At the end of each link of a haptic device, this part carries the wrist's long pin; the wrist's centre is the datum. The pin has shoulders 17.9 mm to each side, for flanged ball bearings of 3 × 8 × 4 mm, and the link ends 19 mm behind the centre in a 15.9 mm round face with an M4 thread on its axis. Between the bearings, a fork reaching 20.5 mm forward, 8 mm wide at its end, swings 58° to either side, and a short cross pin sweeps a circle of 9.9 mm radius toward the link. Loads reach 85 N along the link and 25 N along the long pin; 20 a year, with no play allowed.

The swinging fork decides the shape: two ears far apart, joined by a bar at the link. The gap of 34 mm, slightly flared at its mouth, lets the fork pass at 58°. The bar begins 12 mm from the centre, 2 mm clear of the cross pin's sweep, and is 7 mm thick. Its M4 screw goes in from the gap and is countersunk, because a raised head would stand in that sweep.

The ears are about 4 mm thick, with 8.02 mm seats for bonded bearings. One ear stands 0.4 mm clear of its bearing's flange, so that ring can be bonded last under a light load and the pair has no play. The 25 N along the pin bends an ear by only about 12 MPa.

It is milled from 6061 bar. A 2.5 mm cross hole in the bar takes a pin spanner, which holds the yoke while its screw is tightened.

CAD program (FreeCAD, mm):

```python
"""Link yoke."""

import math
import FreeCAD as App
import Part
from FreeCAD import Vector

LEAD_IN = 0.3
CLEAR = {3: 3.4, 4: 4.5, 6: 6.6}
SINK = {3: 6.8, 4: 9}
BOND = 0.02  # play for retaining compound: a press fit would pinch the small bearings
JOINT_BEARING = (3, 8, 4, 9.5, 0.9, 4.6, 6.8)  # F693ZZ, at wrists and capstans: 55 N, static rating 180 N
JOINT_SEAT = JOINT_BEARING[1] + BOND
FLOAT = 0.4  # between the upper ear and its bearing's flange
LINK_YOKE = (11, 42, 4, 12, 19, 13, JOINT_SEAT)
YOKE_FILLET, YOKE_MOUTH = 0.5, 0.6  # in the gap's corners, and its lead-in
TOMMY_HOLE, TOMMY_AT = 2.5, 16.5  # holds the link's yoke while its screw is tightened


def polar(radius, angle):
    return radius * math.cos(math.radians(angle)), radius * math.sin(math.radians(angle))


def rims(part, d, *heights):
    """The circular edges of diameter d at those heights."""
    return [e for e in part.Edges if isinstance(e.Curve, Part.Circle) and abs(2 * e.Curve.Radius - d) < 1e-4 and any(abs(e.CenterOfMass.z - z) < 1e-4 for z in heights)]


def yoke_outline(size):
    width, _, _, _, back, heel, _ = size
    angle = math.degrees(math.atan2(heel / 2, back) + math.acos(width / 2 / math.hypot(back, heel / 2)))
    x, y = polar(width / 2, angle)
    crown = Part.Arc(Vector(x, y, 0), Vector(-width / 2, 0, 0), Vector(x, -y, 0)).toShape()
    sides = Part.makePolygon([Vector(x, -y, 0), Vector(back, -heel / 2, 0), Vector(back, heel / 2, 0), Vector(x, y, 0)])
    return Part.Face(Part.Wire([crown] + sides.Edges))


def yoke(size):
    """Two ears with bearing seats on Z, joined by a bar at +X; the upper ear stands clear of its bearing's flange."""
    width, span, ear, bar, _, _, seat = size
    gap, crown = span - 2 * ear, -width / 2
    piece = yoke_outline(size).extrude(Vector(0, 0, span - FLOAT))
    piece.translate(Vector(0, 0, -span / 2))

    # the lead-in's slopes run on 1 mm past the crown
    mouth = gap / 2 + YOKE_MOUTH + 1
    points = [
        (crown - 1, -mouth),
        (crown + YOKE_MOUTH, -gap / 2),
        (bar, -gap / 2),
        (bar, gap / 2),
        (crown + YOKE_MOUTH, gap / 2),
        (crown - 1, mouth),
        (crown - 1, -mouth),
    ]
    profile = Part.Face(Part.makePolygon([Vector(x, -width, z) for x, z in points]))
    slot = profile.extrude(Vector(0, 2 * width, 0))
    corners = [e for e in slot.Edges if abs(e.CenterOfMass.x - bar) < 1e-4 and abs(e.CenterOfMass.z) > 1]
    piece = piece.cut(slot.makeFillet(YOKE_FILLET, corners))

    piece = piece.cut(Part.makeCylinder(seat / 2, span + 2, Vector(0, 0, -span / 2 - 1)))
    return piece.makeChamfer(LEAD_IN, rims(piece, seat, span / 2 - FLOAT, -span / 2))


bar, back, heel = LINK_YOKE[3:6]
along_x, along_y = Vector(1, 0, 0), Vector(0, 1, 0)

screw_hole = Part.makeCylinder(CLEAR[4] / 2, back - bar + 2, Vector(bar - 1, 0, 0), along_x)
sink = Part.makeCone(SINK[4] / 2, CLEAR[4] / 2, (SINK[4] - CLEAR[4]) / 2, Vector(bar, 0, 0), along_x)
tommy_hole = Part.makeCylinder(TOMMY_HOLE / 2, heel + 2, Vector(TOMMY_AT, -heel / 2 - 1, 0), along_y)

result = yoke(LINK_YOKE).cut(screw_hole).cut(sink).cut(tommy_hole)
Part.show(result)
```
